Under four of its motors a spraying drone hangs a nozzle on a rod with a flexible silicone root, and this part fixes that root to the motor housing. Down from the housing's nozzle face, which is two 7 mm bosses with blind M3 threads 28.4 mm apart, the root's top edge lies at 9 mm; its bore is 12.6 mm there and 12.2 mm at 21 mm, where it steps in, and a 2.9 mm tapping screw crosses it at 14 mm, in line with the bosses, so that the nozzle keeps its direction. Rod, root and nozzle weigh 0.1 kg and pull with 5 N in the hardest jolt, knocks reach the part only through the silicone, and 4,000 a year must bear crop chemicals.

The load is small, so the part is shaped by its two interfaces and by even walls. I mould it in glass-filled nylon with a single straight pull, and drill the cross hole afterwards.

A flange 38 mm across and 3.5 mm thick lies on the two bosses. Below it a collar 22 mm across reaches down to the root's top edge, and its face is the stop for the silicone. The collar is hollowed from above to walls of about 3 mm, as a solid one would sink and warp.

The spigot is 13 mm across and 12 mm long. It is about 0.4 mm larger than the root's bore, so the silicone grips it all round, and its chamfered end helps it in. A 2.3 mm hole crosses it for the tapping screw, which stops the root from turning or pulling off. The spigot is cored too, and keeps more than 3 mm of wall for the screw to bite.

The model, in build123d:

```python
"""Nozzle mount, as it hangs: +z is up, and the housing's nozzle face lies at z = -24."""

from collections import namedtuple
from functools import cache
from build123d import *

SIDES = (1, -1)
CLEAR = {3: 3.4, 4: 4.5, 5: 5.5}
Bore = namedtuple("Bore", "at along d depth tap tap_depth ream sink", defaults=(0, 0, 0, 0))


def spun(profile, axis=Axis.Z):
    """A profile of (radius, distance along the axis), turned all round."""
    with BuildPart() as solid:
        with BuildSketch(Plane.XZ if axis == Axis.Z else Plane.XY):
            add(Face(Wire.make_polygon(profile if axis == Axis.Z else [(along, r) for r, along in profile])))
        revolve(axis=axis)
    return solid.part


def drillings(holes):
    """What drills, reamers and taps take away."""
    cuts = []
    for h in holes:
        r, full = (h.ream or h.d) / 2, max(h.tap, h.ream or h.d) / 2
        mouth = [(full, 0), (full, h.tap_depth), (r, h.tap_depth)] if h.tap else [(h.sink / 2, 0), (r, h.sink / 2 - r)] if h.sink else [(r, 0)]
        cuts.append(spun([(0, 0), *mouth, (r, h.depth), (0, h.depth + 0.6 * r)]).moved(Plane(origin=h.at, z_dir=h.along).location))
    return cuts


NOZZLE_FACE_Z = -24
NOZZLE_SCREWS = [(0, s * 14.2) for s in SIDES]  # the power unit's standard nozzle face: two M3, 28.4 apart
MOUNT_T, MOUNT_COLLAR_Z, SPIGOT_D, SPIGOT_END = 3.5, -33, 13, -45
ROOT_SCREW_Z = -38
MOUNT_HOLES = [Bore((0, -SPIGOT_D / 2, ROOT_SCREW_Z), (0, 1, 0), 2.3, SPIGOT_D + 1)]


@cache
def mount_moulding():
    top, under = NOZZLE_FACE_Z, NOZZLE_FACE_Z - MOUNT_T
    with BuildPart() as mount:
        add(spun([(8.3, top), (19, top), (18.9, under), (11.2, under), (11, MOUNT_COLLAR_Z), (SPIGOT_D / 2, MOUNT_COLLAR_Z), (SPIGOT_D / 2 - 0.15, SPIGOT_END + 0.6),
                  (SPIGOT_D / 2 - 0.7, SPIGOT_END), (2.8, SPIGOT_END), (3.1, MOUNT_COLLAR_Z + 3), (8.1, MOUNT_COLLAR_Z + 3)]))
        with Locations(NOZZLE_SCREWS):
            Hole(CLEAR[3] / 2, 40)
    return mount.part


with BuildPart() as mount:
    add(mount_moulding())
    add(drillings(MOUNT_HOLES), mode=Mode.SUBTRACT)

result = mount.part
```
